- Outer half of a multirotor's folding arm. It carries two motors, one above and one below, and their speed controllers, whose leads run inside.
- Datum: the rotor axis, measured along the arm, outward positive.
- A hinge sleeve for 50 mm tube is glued and clamped on from -518 to -456 and is clocked by a 4 mm rivet on top at -504.
- A motor clamp for 50 mm tube grips from -48 to +48 and is clocked by 4 mm rivets on both sides at +12. A lamp closes the end.
- At -88, plugs 23.3 mm across their corners come out above and below.
- The controllers stand on saddles 8 mm long, glued to the top and bottom of the tube at -169 and -67.
- The motors stand upright, or lean 4° to one side or the other about the arm.
- Load: 518 N of lift at the datum. Weight matters.
- 160 a year for each of the three angles.

The worst bending is at the mouth of the hinge sleeve: 518 N x 456 mm = 236 N m. A 50 mm tube with a 1.2 mm wall has a section modulus of 2,190 mm³, so it sees 108 MPa. In 7075 that leaves plenty in hand, and the 566 mm length weighs about 0.29 kg.

The plugs need 25 mm holes through top and bottom, just where bending material sits. But they are only 88 mm from the load. The 46 N m there gives about 50 MPa on what is left, before the local rise at the edge, so no sleeve is needed.

The lean costs no extra part. The clamp's rivet holes stay put, and the hinge's rivet hole is drilled 0 or 4° round the tube, either way. All three versions are sawn alike and differ in that one hole. The tube is painted on the outside only, and masked where the hinge sleeve and the saddles go: glue on paint holds no better than the paint does. The lamp is glued into the bare bore.

The model, in build123d:

```python
"""Outer tube."""

from functools import cache
from build123d import *

ROTOR_R = 1070
HINGE_R = 540
RIVET_HOLE = 4.1
TUBE_D = 50
ARM_WALL, GEAR_WALL = 1.2, 2
TUBE_STOP = 12
HINGE_RIVET_X = 26
MOUNT_L = 96
BAND_HOLES = (-12, 12, 36)
LEAD_X, LEAD_HOLE = -88, 25  # the controller's plug, 23.3 across its corners, passes end on
OUTER_TUBE_START = HINGE_R + TUBE_STOP - ROTOR_R


def tube(d, plane, start, length):
    with BuildPart() as stock:
        with BuildSketch(plane.offset(start)):
            Circle(d / 2)
            Circle(d / 2 - (ARM_WALL if d == TUBE_D else GEAR_WALL), mode=Mode.SUBTRACT)
        extrude(amount=length)
    return stock.part


def hinge_rivet_frame(lean):
    return Rot(-lean, 0, 0) * Pos(HINGE_R + HINGE_RIVET_X - ROTOR_R, 0, TUBE_D / 2)


@cache
def make_outer_tube(lean):
    """The angle between its rivet holes, for the hinge and for the mount, sets the pod's lean."""
    with BuildPart() as arm:
        add(tube(TUBE_D, Plane.YZ, OUTER_TUBE_START, MOUNT_L / 2 - OUTER_TUBE_START))
        with Locations((LEAD_X, 0)):
            Hole(LEAD_HOLE / 2)
        with Locations(Plane.XZ), Locations((BAND_HOLES[1], 0)):
            Hole(RIVET_HOLE / 2)
        with Locations(hinge_rivet_frame(lean)):
            Hole(RIVET_HOLE / 2, 5)
    return arm.part


result = make_outer_tube(0)
```
